- Chassis base of a mains instrument; 1,500 a year, indoors.
- Datum: x from centre, y from the bezel's back, z from the transformer's seat.
- Passes a 186 x 92 cut-out; slides rear first into a case 190 wide, floor at z -8.
- Bezel studs M3: x ±72, z 19 and 75. Openings: display 102 x 26 at (-27.5, z 57), its posts ±56.5, ±15.5 from there; plug 22 x 13 at (12, z 27).
- Tie rods M3: x ±80, z 79.
- Main board M3: x 0, ±75; y 31.5, 86.5.
- Transformer, 700 g, M4: (-78.5, 125), (2.5, 125).
- Rear panels, y 216 to 218: tongues 20 x 2 at x -70, -1.5, 33.5, 70; feet M3 at (-4.5, 168), (-4.5, 186), (66.5, 148), (66.5, 166).
- Card 1.6 thick: x 46.3, from y 126, lower edge z 2.5.
- Earth M3.5: (-76, 153). Mains leads tied at (-33, 170).
- Plugs push forward with 100 N.

One sheet can be floor, front wall and runners. I punch it from 1 mm galvanised steel and fold it; the bare zinc lets toothed washers make the earth contacts, which paint would hinder.

The front wall is 185 mm wide and ends at z 83.5. The sides fold down to z -8 as runners, so the whole is 91.5 mm high and passes the cut-out. The runners' rear ends are ramped, 12 mm long and 4 mm high, to find the case's mouth.

Slots of 20.4 x 2.4 mm take the panels' tongues and stop their lower edges from sliding under a push. The panel feet get 4 mm holes, so their screws meet in spite of bend tolerances. Board, transformer and rods sit on pressed fasteners.

Two lips formed from the floor, 5 mm high and 2.2 mm apart, guide the card's lower edge. A raised bridge, 14 x 4 mm, takes a cable tie for the mains leads.

CAD program (FreeCAD, mm):

```python
"""Tray.

y counts from the bezel's face, so it is 7 more than in the brief; x and z of the solid are the brief's.
DECK, FLOOR_Z, CHASSIS_TOP, PAD_Z and RAIL_Z are heights from the case's axis, 38 above the transformer's seat.
"""

import FreeCAD as App
import Part
from FreeCAD import Vector

STEEL, BEND_R, PCB = 1, 1.2, 1.6
ALU = 2  # rear panels; their bends take a radius of one thickness
CLINCH_HOLE = 4.2
STUD_HOLE = 3
M3_LOOSE = 4  # play for screws that meet across bends
BEZEL_H = 96
BEZEL_T = 7
PAD_Z = 9
WINDOW = (-27.5, 10)
TAIL, TAIL_W, TAIL_H = (12, -20), 22, 13
STUDS = [(x, y) for x in (-72, 72) for y in (-28, 28)]
LCD_FRAME = (102, 26, 8.5)
LCD_HOLES = [(x, y) for x in (-56.5, 56.5) for y in (-15.5, 15.5)]
LCD_POSTS = [(WINDOW[0] + x, WINDOW[1] + y) for x, y in LCD_HOLES]
CASE_H = BEZEL_H
CASE_L = 223
BACK_Y = BEZEL_T + CASE_L
FLOOR_Z = -CASE_H / 2 + 2 * STEEL
TRAY_W, DECK, CHASSIS_W, CHASSIS_TOP, PANEL_Y = 182, -38, 185, 45.5, 225
RAMP_L, RAMP_H, TOE_H = 12, 4, 5  # ends of the runners: ramps find the case's mouth, toes stand on a cut-out's edge
BRIDGE, BRIDGE_L, BRIDGE_W, BRIDGE_H = (-33, 177), 14, 4, 2.5  # for the tie round the mains leads
FLANGE_HOLE = 15
WALL_HOLES = (6, 24)
GAUGE_X = 33.5
BLANK_X = -1.5
TONGUE_W = 20
TONGUE_PLAY = 0.4
MAINS_TONGUE, RELAY_TONGUE = -70, 70
RELAY_X, MAINS_X = 51.5, -19.5
RELAY_WALL, MAINS_WALL = 76, 56
RAIL_Z = 41
ROD_X = 80
RODS = [(-ROD_X, RAIL_Z), (ROD_X, RAIL_Z)]
CARD_X = 45.5
GUIDE, GUIDE_L, GUIDE_GAP, GUIDE_H = (CARD_X + PCB / 2, 143), 16, 2.2, 5
EARTH_HOLE = 3.8
TRAY_EARTH = (-76, 160)
MAIN_Y = 66
MAIN_HOLES = [(x, y) for x in (-75, 0, 75) for y in (-27.5, 27.5)]
CORE_X = -38
CORE_Y = 132
FRAME_PITCH = 81
FRAME_STUD = 4
FRAME_HOLES = [(-FRAME_PITCH / 2, 0), (FRAME_PITCH / 2, 0)]


def wall_holes(x, depth):
    return [(x + FLANGE_HOLE, y - depth) for y in WALL_HOLES]


PANEL_FIXINGS = [(x, PANEL_Y + y) for x, y in wall_holes(MAINS_X, MAINS_WALL) + wall_holes(RELAY_X, RELAY_WALL)]
FRAME_FIXINGS = [(CORE_X + x, CORE_Y + y) for x, y in FRAME_HOLES]


def folded(sheet, inner, outer):
    """Sheet with bends at the edges whose middles are given."""
    for radius, middles in ((BEND_R, inner), (BEND_R + STEEL, outer)):
        edges = [e for e in sheet.Edges if any(e.CenterOfMass.distanceToPoint(p) < 1e-3 for p in middles)]
        sheet = sheet.makeFillet(radius, edges)
    return sheet


def front_hole(x, z, diameter):
    return Part.makeCylinder(diameter / 2, STEEL, Vector(x, BEZEL_T, z), Vector(0, 1, 0))


def front_slot(x, z, width, height):
    return Part.makeBox(width, STEEL, height, Vector(x - width / 2, BEZEL_T, z - height / 2))


def front_openings():
    """Room for the display, its posts, the keypad's plug and the studs."""
    openings = [
        front_slot(WINDOW[0], PAD_Z + WINDOW[1], LCD_FRAME[0] + 1, LCD_FRAME[1] + 1),
        front_slot(TAIL[0], PAD_Z + TAIL[1], TAIL_W, TAIL_H),
    ]
    openings += [front_hole(x, PAD_Z + z, 5) for x, z in LCD_POSTS]
    openings += [front_hole(x, PAD_Z + z, M3_LOOSE) for x, z in STUDS]
    return openings


def bridge(level):
    """Trapezoid across the tie's slot, with flanks at 45 degrees."""
    x, y = BRIDGE[0] - BRIDGE_W / 2, BRIDGE[1]
    foot, top = BRIDGE_L / 2, BRIDGE_L / 2 - BRIDGE_H
    outline = Part.makePolygon([
        Vector(x, y - foot, level),
        Vector(x, y + foot, level),
        Vector(x, y + top, level + BRIDGE_H),
        Vector(x, y - top, level + BRIDGE_H),
        Vector(x, y - foot, level),
    ])
    return Part.Face(outline).extrude(Vector(BRIDGE_W, 0, 0))


side, bend = TRAY_W / 2, BEND_R + STEEL
start, end, runner = BEZEL_T + 6, BACK_Y - 1.5, FLOOR_Z - DECK
middle = (start + end) / 2

# deck and runners
deck = Part.makeBox(TRAY_W, end - start, -runner, Vector(-side, start, runner))
deck = deck.cut(Part.makeBox(TRAY_W - 2 * STEEL, end - start, -runner - STEEL, Vector(STEEL - side, start, runner)))
deck = folded(
    deck,
    [Vector(x, middle, -STEEL) for x in (STEEL - side, side - STEEL)],
    [Vector(x, middle, 0) for x in (-side, side)],
)

# bend up to the front
front_w = TRAY_W - 2 * bend
front = Part.makeBox(front_w, start - BEZEL_T, 5 + STEEL, Vector(-front_w / 2, BEZEL_T, -STEEL))
front = front.cut(Part.makeBox(front_w, start - BEZEL_T - STEEL, 5, Vector(-front_w / 2, BEZEL_T + STEEL, 0)))
front = folded(front, [Vector(0, BEZEL_T + STEEL, 0)], [Vector(0, BEZEL_T, -STEEL)])

toes = [Part.makeBox(STEEL, start - BEZEL_T, TOE_H, Vector(x, BEZEL_T, runner)) for x in (-side, side - STEEL)]

panel = Part.makeBox(CHASSIS_W, STEEL, CHASSIS_TOP - DECK - 4, Vector(-CHASSIS_W / 2, BEZEL_T, 4))
openings = front_openings() + [front_hole(x, z, STUD_HOLE) for x, z in RODS]
panel = panel.cut([o.translated(Vector(0, 0, -DECK)) for o in openings])

tray = deck.multiFuse([front, panel] + toes).removeSplitter()

ramp = Part.makePolygon([
    Vector(-side, end - RAMP_L, runner),
    Vector(-side, end, runner),
    Vector(-side, end, runner + RAMP_H),
    Vector(-side, end - RAMP_L, runner),
])
cuts = [Part.Face(ramp).extrude(Vector(TRAY_W, 0, 0))]

for holes, diameter in (
    (PANEL_FIXINGS, M3_LOOSE),
    (FRAME_FIXINGS, FRAME_STUD),
    ([TRAY_EARTH], EARTH_HOLE),
    ([(x, MAIN_Y + y) for x, y in MAIN_HOLES], CLINCH_HOLE),
):
    cuts += [Part.makeCylinder(diameter / 2, STEEL, Vector(x, y, -STEEL)) for x, y in holes]

slot_w, slot_l = TONGUE_W + TONGUE_PLAY, ALU + TONGUE_PLAY
for bay in (MAINS_TONGUE, BLANK_X, GAUGE_X, RELAY_TONGUE):
    cuts.append(Part.makeBox(slot_w, slot_l, STEEL, Vector(bay - slot_w / 2, PANEL_Y - ALU / 2 - slot_l / 2, -STEEL)))

# two lanced lips guide the gauge card
lips = []
lance_w = GUIDE_H + STEEL / 2
for way in (-1, 1):
    x = GUIDE[0] + way * (GUIDE_GAP + GUIDE_H + 1.5 * STEEL) / 2
    cuts.append(Part.makeBox(lance_w, GUIDE_L, STEEL, Vector(x - lance_w / 2, GUIDE[1] - GUIDE_L / 2, -STEEL)))
    x = GUIDE[0] + way * (GUIDE_GAP + STEEL) / 2
    lips.append(Part.makeBox(STEEL, GUIDE_L, GUIDE_H + STEEL, Vector(x - STEEL / 2, GUIDE[1] - GUIDE_L / 2, -STEEL)))

tray = tray.cut(cuts)
tray = tray.multiFuse(lips + [bridge(0)])
tray = tray.cut(bridge(-STEEL))

result = tray.removeSplitter()
Part.show(result)
```
